- A round heat shield inside a vacuum furnace's door moves 100 mm along the door's axis. Four of these guides keep it centred.
- They stand parallel to the axis at radius 512 mm, at the top, bottom and both sides.
- Datum: the door's sealing face. Each is rooted in the door's domed 304L wall, whose inner face lies 204 mm behind the datum and outer face 213 mm. The wall slopes by 25° there, and water cools its outside.
- A graphite bush, 20 mm long with a bore of 20.5 mm, slides on each guide. It lies 13 to 33 mm behind the datum with the shield forward, and 113 to 133 with it back.
- The shield weighs about 40 kg: 24 for its plate, 16 for foils and rim. Of the four guides, only the two at the sides carry it.
- No lubricant is allowed.
- 48 a year.

Each guide is a cantilever, and it is loaded hardest with the shield forward, when the bush's middle stands 181 mm from the wall. A 20 mm rod bends there by 200 × 181³ / (3 × 200,000 × 7854) = 0.25 mm under half the shield's weight. If one side rod had to take it all, the stress would be 400 × 181 / 785 = 92 MPa.

The rod is 216 mm long. Its root passes into the 8 mm wall and, on its axis, ends about level with the wall's outer face, where the water cools it. Its tip stands 3 mm in front of the sealing face, so 16 mm of rod remain ahead of the bush at the end of its stroke.

I use ground bar, because the graphite runs dry and a rough surface would wear it. Only the ends need the lathe, with a 2 mm chamfer at the tip to lead the bush on. It is 304L, since it is welded into a 304L vacuum wall.

The part in CadQuery (millimetres):

```python
"""Guide rod. Its tip is on z = 0, 3 mm in front of the door's sealing face, and its root points to -z."""

import cadquery as cq

GUIDE_D = 20
GUIDE_L = 216

result = (
    cq.Workplane("XY")
    .circle(GUIDE_D / 2)
    .extrude(-GUIDE_L)
    .faces(">Z")
    .edges()
    .chamfer(2)
)
```
